- Takes the suction hose on a pool cleaner and lets it turn freely.
- Datum: the fixed seat below it, z upward. Sizes in mm.
- Hoses: a plain end of 32 bore, or a cuff of 38 bore. Both are pushed on by hand and stay on by grip.
- It turns between two flat washers, each 0.8 thick, 41.6 inside and 47.6 outside. The lower one lies on the seat and is the only seal.
- A nut encloses the washers: 48 inside up to z 4.6, then a hole of 42 up to its top at z 7.5. The hose must not rub on the nut.
- The passage below has a 34 bore, and a 15 ball must go through.
- Pull of 60 N along the axis; suction up to 0.8 bar.
- Chlorinated water and sun; 50,000 a year.

Two hose sizes on one spigot means two diameters in a row. The tip is 33 mm, widening at 1.5° a side to about 34 mm, and wedges into the 32 mm hose. Below it three round ribs of 39 mm grip the 38 mm cuff.

The part turns on a shoulder 47.2 mm across and 2.4 mm thick, which leaves 0.6 mm of play between the washers. The nut holds it over 2.6 mm of radius. At 60 N the shoulder's root shears over 2π × 20.6 × 2.4 = 311 mm², about 0.2 MPa.

Above the shoulder, a 41.2 mm journal fills the nut's hole with 0.4 mm of radial play and ends 0.8 mm above the nut. The cuff stops there, clear of the nut.

It is moulded in PP. Two halves form the ribs, but a slide forms the bore and the sealing face, so no seam crosses the seal. The bore narrows to 28.6 mm at the tip.

The part in FreeCAD (millimetres):

```python
"""Spigot. A slightly tapered tip for 32 mm pool hose, and round ribs under it for a 38 mm cuff, which stops on the journal's end. Here z = 0 is the spigot's underside, which lies on the lower washer, 0.8 mm above the fixed seat."""

import FreeCAD as App
import Part
from FreeCAD import Vector
from math import cos, radians, sin, tan

STEP_TOP = 43.5
OUTLET_BORE_R = 17
OUTLET_TOP = 65.5
NECK_RING_H = 13.5
NUT_H = 16
WASHER_T, SHOULDER_T, SHOULDER_R = 0.8, 2.4, 23.6
HOSE_SMALL, HOSE_LARGE, HOSE_GRIP = 32, 38, 1  # bores of 1 1/4 and 1 1/2 inch pool hose
SPIGOT_R, SPIGOT_H, SPIGOT_WALL = 17.5, 44.5, 2.2
RIBS, RIB_FIRST, RIB_PITCH, RIB_R = 3, 9.6, 6.6, 2.4
CREST_R, TIP_R, CUFF_TAPER = (HOSE_LARGE + HOSE_GRIP) / 2, (HOSE_SMALL + HOSE_GRIP) / 2, 1.5
JOURNAL_R, CUFF_STOP = 20.6, 0.8  # the journal stands above the nut, and keeps the cuff off it
NUT_FROM = STEP_TOP + NECK_RING_H
THREAD_LENGTH = OUTLET_TOP - NUT_FROM


def polygon(*points):
    """A face through the points of (radius, height)."""
    corners = [Vector(r, 0, z) for r, z in points]
    return Part.Face(Part.makePolygon(corners + corners[:1]))


def turned(profile):
    """The solid that a profile of (radius, height) sweeps about z."""
    body = profile.revolve(Vector(0, 0, 0), Vector(0, 0, 1), 360)
    if body.Volume < 0:
        body.reverse()
    return body


def rib(z):
    """A round rib at height z, closed by a chord inside the spigot."""
    start, crest, end = [Vector(CREST_R - RIB_R + RIB_R * cos(radians(a)), 0, z + RIB_R * sin(radians(a))) for a in (-120, 0, 120)]
    outline = Part.Wire([Part.Arc(start, crest, end).toShape(), Part.LineSegment(end, start).toShape()])
    return turned(Part.Face(outline))


def spigot_bore():
    waist = SPIGOT_R - SPIGOT_WALL
    return turned(polygon((0, 0), (OUTLET_BORE_R + 0.5, 0), (OUTLET_BORE_R, 0.5), (OUTLET_BORE_R - 0.1, 2 * SHOULDER_T), (waist + 0.2, RIB_FIRST), (TIP_R - SPIGOT_WALL, SPIGOT_H), (0, SPIGOT_H)))


journal, last = NUT_H - THREAD_LENGTH - WASHER_T + CUFF_STOP, RIB_FIRST + (RIBS - 1) * RIB_PITCH
root = TIP_R + (SPIGOT_H - last) * tan(radians(CUFF_TAPER))
spigot = turned(polygon(
    (0, 0), (SHOULDER_R, 0), (SHOULDER_R, SHOULDER_T - 0.15), (JOURNAL_R, SHOULDER_T), (JOURNAL_R, journal - 0.4), (JOURNAL_R - 0.3, journal - 0.1), (SPIGOT_R, journal + 0.1),
    (SPIGOT_R, last), (root, last), (TIP_R, SPIGOT_H - 0.8), (TIP_R - 0.6, SPIGOT_H - 0.2), (TIP_R - SPIGOT_WALL, SPIGOT_H), (0, SPIGOT_H),
))
for k in range(RIBS):
    spigot = spigot.fuse(rib(RIB_FIRST + k * RIB_PITCH))
spigot = spigot.cut(spigot_bore()).removeSplitter()

result = spigot
Part.show(result)
```
